- What the user's fingers turn to sharpen a webcam's picture; also the bright trim round its lens.
- Datum: the back of the lens head, in mid-travel; forward is positive.
- Lens head: 15 mm across, 4.5 mm long. The ring is fixed to it and travels 0.5 mm each way.
- Cover plate: from +0.3 to +2.5 mm, with a 22.7 mm hole. Outward travel must end against its back.
- Lens holder: a barrel 14.5 mm across, ending at −0.5 mm.
- View: keep clear a 78° cone whose point lies up to 6 mm behind the lens's front.
- Load: a 30 N push along the axis.
- Yearly quantity 200,000; skin contact every day.

Fingers need something to hold, so the ring stands 4.7 mm out of the cover plate at 21.5 mm across, with 0.5 mm or more of clearance in the hole. It is moulded in ABS, which takes chrome plating well.

- A 24.4 mm flange sits behind the plate, 0.5 mm from it in mid-travel. It overlaps the hole's edge by 0.85 mm, so the lens cannot be unscrewed and lost. The gate is hidden there too.
- The bore is 15.1 mm at the front and opens slightly to the back, which leaves room for plating and glue on the 15 mm lens head.
- A small lip laps the lens's front by 0.25 mm, so a push does not load the glue: 30 / 11.6 = 2.6 MPa.
- Inside, five steps open outward, each at least 0.5 mm wide and 0.35 mm deep. That is wider than the view cone.
- The outer rim has a 0.4 mm radius, for the fingers and for even plating.

CAD program (CadQuery, mm):

```python
"""Focus ring."""

import cadquery as cq

DEPTH = 28
FACE_T = 2.2
INSIDE_Z = DEPTH - FACE_T
BOARD_T = 1.2
BOARD_Z = 9.8
HOLDER_H = 14
FOCUS = 0.5
LENS_D = 15
LENS_HEAD = 4.5
RING_D = 21.5
RING_PROUD = 4.7
RING_STEPS = 5
FLANGE_D, FLANGE_T = 24.4, 1.2
BOARD_TOP = BOARD_Z + BOARD_T
LENS_Z = BOARD_TOP + HOLDER_H + FOCUS
FLANGE_Z = INSIDE_Z - FOCUS - LENS_Z


def turned(*points):
    """A solid of revolution about z from (radius, z) corners."""
    return cq.Workplane("XZ").polyline(points).close().revolve(360, (0, 0, 0), (0, 1, 0))


r, top, seat = RING_D / 2, DEPTH + RING_PROUD - LENS_Z, LENS_D / 2 + 0.05
steps = [(r - 0.8 - 0.5 * i, top - 0.35 * (i + j)) for i in range(RING_STEPS) for j in (0, 1)]
lip = r - 0.8 - 0.5 * RING_STEPS - 0.2

result = (
    turned((FLANGE_D / 2, FLANGE_Z - FLANGE_T), (FLANGE_D / 2, FLANGE_Z), (r + 0.1, FLANGE_Z), (r, top), *steps,
           (lip, steps[-1][1]), (lip, LENS_HEAD), (seat, LENS_HEAD), (seat + 0.06, FLANGE_Z - FLANGE_T))
    .edges(">Z")
    .edges(cq.selectors.RadiusNthSelector(-1))
    .fillet(0.4)
)
```
